The front of a small two-part piston needs a closing piece. Measure from the end of the rear half's stem, forwards positive.

The stem is 7 mm across, with an O-ring in a 5.6 mm pocket in its end. Around the stem lies a ring magnet, 9.5 mm outside and 7.1 mm bore, set back 0.1 mm. The closing piece keeps both in, and must not touch the 10 mm bore.

It locks on a 3.96 mm stainless rod, which has a groove 3.5 mm across from 1.5 to 2.5 mm. Running out, the piston pushes the rod through this piece with up to 46 N. A urethane bumper, 8 mm outside with a 4.6 mm bore, grips whatever stands forward of it and needs a flat seat behind. Every 0.1 mm of length here lengthens the cylinder. We build 6,000 a year.

The piece has to be short and permanent, so it is a thin disc with a collar, turned from 6061-T4 and swaged into the rod's groove. The soft temper lets the collar flow without cracking.

The disc is 9.8 mm across: it covers the whole magnet and stays 0.1 mm off the bore. It is 1 mm thick, bears flat on the stem, and closes the O-ring's pocket. The magnet, set back 0.1 mm, carries no swaging force.

The collar is 5.4 mm across and 1.5 mm long. Its last millimetre closes into the groove and shrinks to about 5 mm outside. The 46 N then bears on the groove's 2.7 mm² shoulder at 17 MPa.

The 4.6 mm bumper stretches over the collar, holds by its own grip, and seats on the disc. The bore's edge on the stem's side is chamfered by 0.2 mm.

The part in build123d (millimetres):

```python
"""Magnet holder. The piston's second half: it shuts in the magnet and the piston gasket.

Drawn with its front down: z = 0 is the disc's front face, and the stem's end lies at z = 1.
"""

from math import sqrt
from build123d import *

ROD_D = 4
EDGE = 0.2  # broken edges
PISTON_D = 9.8
HOLDER_L = 1
COLLAR_D, COLLAR_L = 5.4, 1.5
SWAGE_D, SWAGE_W = 3.5, 1  # the rod's grooves, into which the collars are swaged


def corners_at(sketch, *points):
    """The corners of a sketch that lie at these (radius, height) points."""
    return [v for v in sketch.vertices() if any(abs(v.X - r) + abs(v.Y - z) < 1e-6 for r, z in points)]


def collar(swaged):
    """Half the section of a collar that hangs below z = 0, from the bore outward. Swaging keeps its volume."""
    if not swaged:
        return [(ROD_D / 2, -COLLAR_L), (COLLAR_D / 2, -COLLAR_L), (COLLAR_D / 2, 0)]
    tip, knee = sqrt(COLLAR_D**2 - ROD_D**2 + SWAGE_D**2) / 2, SWAGE_W - COLLAR_L
    return [(ROD_D / 2, knee), (SWAGE_D / 2, knee), (SWAGE_D / 2, -COLLAR_L), (tip, -COLLAR_L), (tip, knee), (COLLAR_D / 2, knee), (COLLAR_D / 2, 0)]


swaged = True

with BuildPart() as holder:
    with BuildSketch(Plane.XZ) as half:
        Polygon(*collar(swaged), (PISTON_D / 2, 0), (PISTON_D / 2, HOLDER_L), (ROD_D / 2, HOLDER_L), align=None)
        chamfer(corners_at(half, (PISTON_D / 2, 0), (PISTON_D / 2, HOLDER_L), (ROD_D / 2, HOLDER_L)), EDGE)
    revolve(axis=Axis.Z)

result = holder.part
```
